- A drone's spray nozzle sits on the foot of this rod, and a rubber sleeve holds its top.
- Heights are from the foot.
- Nozzle: clamp socket for 16 mm tube, 17 mm deep.
- Rubber sleeve: 15.5 mm bore, lower edge at 138 mm. A rigid spigot ends inside it at 164 mm, and about 10 mm of free rubber must remain below that.
- A 6 mm hose comes up from the nozzle on the rod's axis. At 99 mm it starts to bend to one side, at 55 mm radius, and must get out below the sleeve without chafing.
- The rod carries no liquid. Plants knock it, but the rubber yields first.
- Pesticide and rinsing.
- Make 12,000 a year, as light as is practical.

The nozzle's clamp and the sleeve both want a 16 mm round, and the hose needs a hollow one. Stock 5/8 inch aluminium tube, 15.9 mm with a 1.2 mm wall, does both and weighs about 23 g.

A length of 153 mm puts 15 mm of rod in the rubber and leaves 11 mm free below the spigot. The hose's bend crosses the tube's wall at about 126 mm, leaning 30 degrees, so it needs an opening about 15 mm long. The slot is 17 x 7 mm, centred at 125.5 mm; the spare length allows for a hose that bends a little differently. It ends at 134 mm, 4 mm below the sleeve, and is cut through one side only.

The tube is sawn, the slot milled, the drain drilled from the same side, and the edges tumbled smooth for the hose. Anodising protects it from the spray.

Spray and rinse water run down the hose into the slot, and the nozzle closes the foot. Without a drain, up to 13 ml of pesticide could stand inside and spill when the nozzle comes off. So a 4 mm hole goes through one wall, centred at 19.5 mm, which puts its lower edge 0.5 mm above the nozzle's socket. About 2 ml can still stand below the hole, so the rod must be flushed with clean water through the slot.

CAD program (build123d, mm):

```python
"""Drop rod."""

import math
from functools import cache
from build123d import *

Z = Vector(0, 0, 1)
CUT, ASIDE = Mode.SUBTRACT, Mode.PRIVATE


def slope(degrees):
    return math.tan(math.radians(degrees))


TUBE_WALL = 1.2
ROD_D = 15.875
ROD_L = 153
SLOT_W, SLOT_L, SLOT_Z = 7, 17, 125.5
DRAIN_HOLE_D, DRAIN_HOLE_Z = 4, 19.5  # just above the nozzle's socket


def turned(profile, at=(0, 0, 0), along=Z, mode=Mode.ADD):
    """Revolves (radius, height) corners about an axis."""
    frame = Plane(tuple(at), z_dir=tuple(along))
    with BuildSketch(Plane(frame.origin, x_dir=frame.x_dir, z_dir=-frame.y_dir)) as section:
        Polygon(*profile, align=None)
    return revolve(section.sketch, Axis(frame.origin, frame.z_dir), mode=mode)


def box(x0, x1, y0, y1):
    return [(x0, y0), (x1, y0), (x1, y1), (x0, y1)]


def drill(holes):
    tools = []
    for h in holes:
        r, depth = h.get("ream", h["d"]) / 2, h["depth"]
        mouth = [(h["tap"] / 2, -0.5), (h["tap"] / 2, h["tap_depth"]), (r, h["tap_depth"])] if "tap" in h else [(r, -0.5)]
        tools.append(turned([(0, -0.5), *mouth, (r, depth), (0, depth + r / slope(59))], h["at"], h["along"], ASIDE))
    if tools:
        add(tools, mode=CUT)


def tube(d, start, end, along, holes=(), wall=TUBE_WALL):
    with BuildPart() as length:
        turned(box(d / 2 - wall, d / 2, start, end), along=along)
        drill(holes)
    return length.part


@cache
def make_drop_rod():
    with BuildPart() as rod:
        add(tube(ROD_D, 0, ROD_L, Z))
        with BuildSketch(Plane.YZ), Locations((0, SLOT_Z)):
            SlotOverall(SLOT_L, SLOT_W, rotation=90)
        extrude(amount=ROD_D, mode=CUT)
        drill([dict(at=(ROD_D / 2, 0, DRAIN_HOLE_Z), along=(-1, 0, 0), d=DRAIN_HOLE_D, depth=3)])  # through the slot's wall only
    return rod.part


result = make_drop_rod()
```
